A balancing robot needs a floor for its battery that is also the ceiling for its computer. Datum: the robot's axis; x′, y′ are turned 30° from the robot's x, y.

- Posts below: M3, in pairs at 0°, 120° and 240° from x′, 71.5 mm out, 19.5 mm to either side.
- Posts above: M3 at x′ ±32, y′ ±50.
- Computer below: M2.5 spacers at x′ −42 and 16, y′ ±24.5.
- Battery above: 136 × 80 mm, 0.35 kg, centred at x′ 7, on 5 mm pads that lift it over the 4 mm heads of the lower posts' screws, with a round-ended key 24 mm long (along y′) and 12 mm wide under its middle.
- A strap 20 × 1.5 mm passes round battery and deck at x′ 1.
- Two battery cords go down beside the pack near y′ 58; their thickest plug is 10.5 mm.
- The upper posts pull up with 65 N together when a leash catches the robot.
- 50 a year.

The work here is in the hole pattern, and a laser cuts any pattern in one pass. The deck is therefore 4 mm cast acrylic, 176 mm across, which reaches past the outer posts and under the whole pack.

The key's slot is 24.5 × 12.5 mm. With 0.25 mm of play a side, the pack drops in by hand but cannot slide. Two slots 24 mm long and 4 mm wide, centred 40.75 mm either side of the pack's middle line, let the strap run straight down the pack's flanks.

The cord slot is 24 × 13 mm, so the 10.5 mm plug passes with its cord attached. Posts get 3.4 mm holes and the computer's spacers 3 mm holes.

Each upper post pulls with about 16 N in a leash catch. How the deck carries that to the posts below is to be tested.

The part in CadQuery (millimetres):

```python
"""Middle deck."""

import cadquery as cq

M25_CLEAR = 3
M3_CLEAR = 3.4
DECK_T = 4
DECK_D = 176
PAIR_R, PAIR_GAP, PAIRS = 71.5, 39, (30, 150, 270)
BAY_TURN = 30  # from the robot's x to x′, along which battery and computer lie
SHORT_GRID = (64, 100)
CORD_SLOT, CORD_SLOT_AT = (24, 13), (0, 58)  # way for the battery's two cords
COMPUTER_SHIFT = -3
COMPUTER_GRID, COMPUTER_GRID_X = (58, 49), -10
BATTERY_W = 80
BATTERY_SHIFT = 7
TONGUE_L = 24
TONGUE_W = 12
TONGUE_PLAY = 0.5
STRAP_W, STRAP_T, STRAP_X = 20, 1.5, 1
PAIR_POINTS = [
    (cq.Location((0, 0, 0), (0, 0, 1), way) * cq.Location((PAIR_R, side * PAIR_GAP / 2, 0))).toTuple()[0]
    for way in PAIRS
    for side in (-1, 1)
]
STRAP_POINTS = [(STRAP_X, side * (BATTERY_W + STRAP_T) / 2) for side in (-1, 1)]

deck = (
    cq.Workplane("XY")
    .circle(DECK_D / 2)
    .extrude(DECK_T)
    .pushPoints(PAIR_POINTS)
    .circle(M3_CLEAR / 2)
    .cutThruAll()
)

deck = (
    deck.transformed(rotate=(0, 0, BAY_TURN))
    .rarray(*SHORT_GRID, 2, 2)
    .circle(M3_CLEAR / 2)
    .cutThruAll()
    .pushPoints([CORD_SLOT_AT])
    .slot2D(*CORD_SLOT)
    .cutThruAll()
    .pushPoints([(BATTERY_SHIFT, 0)])
    .slot2D(TONGUE_L + TONGUE_PLAY, TONGUE_W + TONGUE_PLAY, 90)
    .cutThruAll()
    .pushPoints(STRAP_POINTS)
    .slot2D(STRAP_W + DECK_T, DECK_T)  # strap slots
    .cutThruAll()
    .center(COMPUTER_SHIFT + COMPUTER_GRID_X, 0)
    .rarray(*COMPUTER_GRID, 2, 2)
    .circle(M25_CLEAR / 2)
    .cutThruAll()
)

result = deck
```
